Flail blades for a bank mower: brambles, stems to 20 mm, and stones. They hang in pairs, back to back, and each pair swings on a 15 mm hardened bush in a 9 mm gap between two lugs. The lugs are rounded to 17 mm about the pivot. The pivot lies 66 mm from the rotor's axis, and the rotor tube has a radius of 38 mm. Pairs follow each other every 33.5 mm along the rotor, and the cut must have no gaps between them. Nothing may reach beyond 142 mm from the axis, where the skids begin. The rotor turns at 3,600 rpm. Owners replace blades themselves and should need to stock only one kind. Volume is 9,200 a year.

Each blade is half of a Y: a flat shank on the bush and a wing bent outward by 30 degrees. Two 4 mm halves fill the 9 mm gap with 1 mm of play. Together they cut 43 mm wide, so neighbouring pairs overlap by almost 10 mm.

The shank is 32 mm wide and stays flat for 30 mm, clear of the 17 mm lugs. The tip reaches 131 mm from the axis and runs at 49 m/s. Both edges of the wing are ground at 30 degrees, down to a 0.6 mm land, so the same piece serves left and right.

A half weighs about 70 g and pulls with 0.9 kN. Beside the 15.5 mm hole that is only 14 MPa of tension. The wing stands some 10 mm to the side of the shank, so its share of the pull, 0.45 kN, also bends the steel by about 60 MPa at the bend. Both are small for hardened steel; stones decide the material, not spin. I use 42CrMo4, laser cut and bent soft, then oil-hardened and tempered to 45 HRC, which holds an edge without being brittle.

CAD program (build123d, mm):

```python
"""Blade. Half of a Y flail. Both edges of the wing are bevelled, so one piece serves either hand.

The origin is on the pivot, in the face that meets the other half. The rotor's axis lies at x = -66, parallel to z.
"""

import math
from build123d import *

BLADE_T, BLADE_W, BLADE_SHANK, BLADE_WING, BLADE_ANGLE, BLADE_BEND_R = 4, 32, 30, 32.5, 30, 10
BEVEL_ANGLE, BEVEL_LAND = 30, 0.6
BUSH_D = 15


def sin(degrees):
    return math.sin(math.radians(degrees))


def cos(degrees):
    return math.cos(math.radians(degrees))


def tan(degrees):
    return math.tan(math.radians(degrees))


def polar(radius, angle, centre=(0, 0)):
    return centre[0] + radius * cos(angle), centre[1] + radius * sin(angle)


def outline(*points):
    """A face through corners (x, y), rounded where a radius follows."""
    face = Face(Wire.make_polygon([p[:2] for p in points]))
    for x, y, radius in (p for p in points if len(p) > 2):
        face = face.fillet_2d(radius, [min(face.vertices(), key=lambda v: math.hypot(v.X - x, v.Y - y))])
    return face if face.normal_at().Z > 0 else -face


def course(start, heading, steps, left=0):
    """Tangent edges, offset to the left: a step is a length, or a turn (degrees to the left, radius)."""
    here, edges = polar(left, heading + 90, start), []
    for step in steps:
        if isinstance(step, tuple):
            side = math.copysign(90, step[0])
            radius = step[1] - left * side / 90
            centre = polar(radius, heading + side, here)
            middle, there = (polar(radius, heading - side + step[0] * part, centre) for part in (0.5, 1))
            edges.append(Edge.make_three_point_arc(here, middle, there))
            heading += step[0]
        else:
            there = polar(step, heading, here)
            edges.append(Edge.make_line(here, there))
        here = there
    return edges


def strip(start, heading, steps, thickness):
    """The section of a bent sheet, which lies to the left of its course."""
    a, b = course(start, heading, steps), course(start, heading, steps, thickness)
    face = Face(Wire([*a, Edge.make_line(a[-1] @ 1, b[-1] @ 1), *reversed(b), Edge.make_line(b[0] @ 0, a[0] @ 0)]))
    return face if face.normal_at().Z > 0 else -face


def barrel(d, a, b, mode=Mode.ADD):
    """A cylinder between two points, or between two levels of the z axis."""
    a, b = (Vector(0, 0, p) if isinstance(p, (int, float)) else Vector(p) for p in (a, b))
    add(Solid.make_cylinder(d / 2, (b - a).length, Plane(a, z_dir=b - a)), mode=mode)


WING = Plane((BLADE_SHANK + (BLADE_BEND_R + BLADE_T) * sin(BLADE_ANGLE), 0, (BLADE_BEND_R + BLADE_T) * (1 - cos(BLADE_ANGLE))), x_dir=(0, 1, 0), z_dir=(cos(BLADE_ANGLE), 0, sin(BLADE_ANGLE)))

half, rise = BLADE_W / 2, BLADE_T - BEVEL_LAND
with BuildPart() as blade:
    extrude(Plane.XZ * strip((0, 0), 0, [BLADE_SHANK, (BLADE_ANGLE, BLADE_BEND_R + BLADE_T), BLADE_WING], BLADE_T), half, both=True)
    barrel(BLADE_W, 0, BLADE_T)
    barrel(BUSH_D + 0.5, 0, BLADE_T, Mode.SUBTRACT)
    for way in (-1, 1):
        bevel = outline((way * (half + 1), rise + tan(BEVEL_ANGLE)), (way * (half + 1), -1), (way * (half - (rise + 1) / tan(BEVEL_ANGLE)), -1))
        extrude(WING * bevel, 2 * BLADE_WING, both=True, mode=Mode.SUBTRACT)

result = blade.part
```
